- This plate closes the top of a racing quadcopter's frame and carries its battery.
- Datum: craft's centre, nose toward -y.
- It lies on four arm roots, one on each diagonal. Each takes two M2 screws, 37.5 mm out and 7.5 mm either side of the diagonal, in bosses 6.2 mm across.
- Each arm pushes its screw pair inward with 25 N in flight.
- Battery: 105 x 34 x 24 mm, 190 g, lengthwise on two rubber strips 1 mm thick, 20 mm long, at x ±13. At 6 g it presses with 11.2 N.
- A strap 20 mm wide and 200 mm long goes round plate and battery at the centre and must not creep toward nose or tail.
- Light; used outdoors in the dry. 5,000 a year.

I use 1.6 mm FR4, cut as a circuit board: flat, stiff and ready with all its holes.

The strap sets the outline. A waist 59 mm wide, flaring toward both ends, keeps it in place. The loop round plate and pack is then about 59 + 34 + 2 x 29 = 151 mm, which leaves some 49 mm of strap to close. Beyond the waist the corners reach out over the arm bosses, with 2.2 mm holes for the M2 screws.

An 18 mm centre hole and eight radial slots, 3 mm wide, take out about 1.7 g. The section across the waist keeps 19 mm of material. With 5.6 N to either side of it, 21.5 mm inside the screws, it sees 120 N mm over 8.1 mm³, or 15 MPa.

The nose and tail lips each have a cross slot, and there is a 3 mm hole near the tail.

The model, in CadQuery:

```python
"""Top plate."""

import math
import cadquery as cq

PLATE_T = 1.6
SCREW_Y = 7.5
TOP_SCREW_R = 37.5
FRAME_HOLE_D = 2.2
ROTORS = {"front left": (315, -1, 90, 10, 140), "front right": (225, 1, 94, 53, 67),
          "rear right": (135, -1, 120, 8, 49), "rear left": (45, 1, 55, 65, 52)}
ARM_ANGLES = [rotor[0] for rotor in ROTORS.values()]
TOP_OUTLINE = [(12, -45.5, 2), (19, -38.5, 2), (22, -38.5, 2), (38.4, -21.8, 0.5), (29.5, -12, 8),
               (29.5, 12, 8), (38.4, 21.8, 0.5), (22, 38.5, 2), (15, 38.5, 1.5), (15, 45, 2)]
TOP_HOLE_D = 18
RAY_W, RAY_FROM, RAY_SHORT, RAY_LONG = 3, 16, 27, 34
TOP_LIP_SLOTS = [(-42.3, 11, 2), (41, 25, 2.2)]  # y, length, width
EYE_Y, EYE_D = 33.5, 3


def arm_screws(radius):
    return [cq.Location((0, 0, 0), (0, 0, 1), angle) * cq.Location((radius, side * SCREW_Y, 0))
            for angle in ARM_ANGLES for side in (-1, 1)]


def corners(body, x, y):
    return body.edges("|Z").filter(
        lambda e: math.hypot(abs(e.Center().x) - x, e.Center().y - y) < 0.01)


half = [point[:2] for point in TOP_OUTLINE]
plate = (
    cq.Workplane("XY")
    .polyline(half + [(-x, y) for x, y in reversed(half)])
    .close()
    .extrude(PLATE_T)
)
for x, y, radius in TOP_OUTLINE:
    plate = corners(plate, x, y).fillet(radius)

plate = plate.moveTo(0, 0).circle(TOP_HOLE_D / 2).cutThruAll()
for start, reach in ((0, RAY_SHORT), (45, RAY_LONG)):
    plate = (
        plate.polarArray((RAY_FROM + reach) / 2, start, 360, 4)
        .slot2D(reach - RAY_FROM, RAY_W)
        .cutThruAll()
    )
for y, length, width in TOP_LIP_SLOTS:
    plate = plate.moveTo(0, y).slot2D(length, width).cutThruAll()
plate = plate.moveTo(0, EYE_Y).circle(EYE_D / 2).cutThruAll()
plate = plate.pushPoints(arm_screws(TOP_SCREW_R)).circle(FRAME_HOLE_D / 2).cutThruAll()

result = plate
```
